Two of these parts, both alike, join without glue into one axle of a toy car. All discs on the axle are 3 mm thick, with a cross-shaped hole whose arms measure 8.2 mm tip to tip and 3.1 mm wide; wheels and washers grip at 7.7 mm. Measured from the axle's middle, a gear and two collars fill 4.5 mm to each side and must not slide. The side plates' inner faces are at 25 mm. From there outward come five discs, pressed on hard by the builder, yet the hull must keep about 0.5 mm of end play. The axle also passes 13.5 mm bores. Each wheel carries up to 25 N, 9.5 mm outside its bearing. The car may be 105 mm wide, and the need is 4,000 a year.

The cross-shaped holes ask for two flat strips at right angles. Each is laser-cut from 3 mm MDF, 92 mm long and 8 mm wide, with a slot 2.95 mm wide down half its length. Slid together until the slots bottom, their ends come level.

On its unslotted half each strip widens to 11 mm, from 4.5 to 25.5 mm off the middle. The two inner shoulders shut in the gear and its collars. The outer ones stop the wheel stack at 25.5 mm, so pressing the wheels home can't clamp the hull. The wide part's corners lie 5.7 mm from the axis and pass a 13.5 mm bore.

The slotted half's two 2.5 mm prongs bend singly, so with the other strip lying flat the cross has a second moment of only 26 mm⁴. 25 × 9.5 × 1.5 / 26 = 14 MPa, against about 23 MPa for thin MDF. The rounded ends stand 5.5 mm beyond the last disc.

The model, in CadQuery:

```python
"""Axle strip. Half of a cross axle: two slide together, slot into slot, until they bottom. Each brings the shoulders for one side."""

import cadquery as cq

BOARD = 3  # set to each batch of board as measured: every slot follows it
PRESS = 0.05  # a slot's walls are this much closer than what is pressed into it
GRIP, RIB_R = 0.2, 2  # and its crush ribs this much: twice the laser's tolerance, without splitting the board
SLOT = BOARD - PRESS
RIB_PITCH = BOARD - GRIP + 2 * RIB_R
LEAD_IN = 0.5  # chamfer on tabs and keys, and at the mouths of slots
INSIDE = 25  # centre plane to a side plate's inner face
CROSS = 8  # width of the two strips that make a cross shaft
AXLE_L, AXLE_END_R = 92, 1.5
SHOULDER_W = 11  # a strip's width between its two shoulders
END_PLAY = 0.5  # side plate to the first spacer
INNER_SHOULDER = 1.5 * BOARD  # from an axle's middle: the two strips shut in the pinion and its collars here
OUTER_SHOULDER = INSIDE + END_PLAY  # a collar, the spacers, wheel and washer are pressed home against this one


def open_slot(depth):
    """A slot for one board that runs along +x from an edge through the origin, with a flared mouth and two crush ribs."""
    half = SLOT / 2
    side = [(-LEAD_IN, half + 2 * LEAD_IN), (LEAD_IN, half), (depth, half)]
    ribs = (
        cq.Workplane("XY")
        .pushPoints([(depth / 2, -RIB_PITCH / 2), (depth / 2, RIB_PITCH / 2)])
        .circle(RIB_R)
        .extrude(BOARD, both=True)
    )
    return (
        cq.Workplane("XY")
        .polyline([(x, -y) for x, y in side] + side[::-1])
        .close()
        .extrude(BOARD, both=True)
        .cut(ribs)
    )


slot = open_slot(AXLE_L / 2)
shoulders = (
    cq.Workplane("XY", origin=(-OUTER_SHOULDER, 0, 0))
    .box(OUTER_SHOULDER - INNER_SHOULDER, SHOULDER_W, BOARD, centered=(False, True, True))
)
half = (
    cq.Workplane("XY")
    .box(AXLE_L, CROSS, BOARD)
    .edges("|Z")
    .fillet(AXLE_END_R)
    .union(shoulders)
    .cut(slot.rotate((0, 0, 0), (0, 0, 1), 180).translate((AXLE_L / 2, 0, 0)))
)

result = half
```
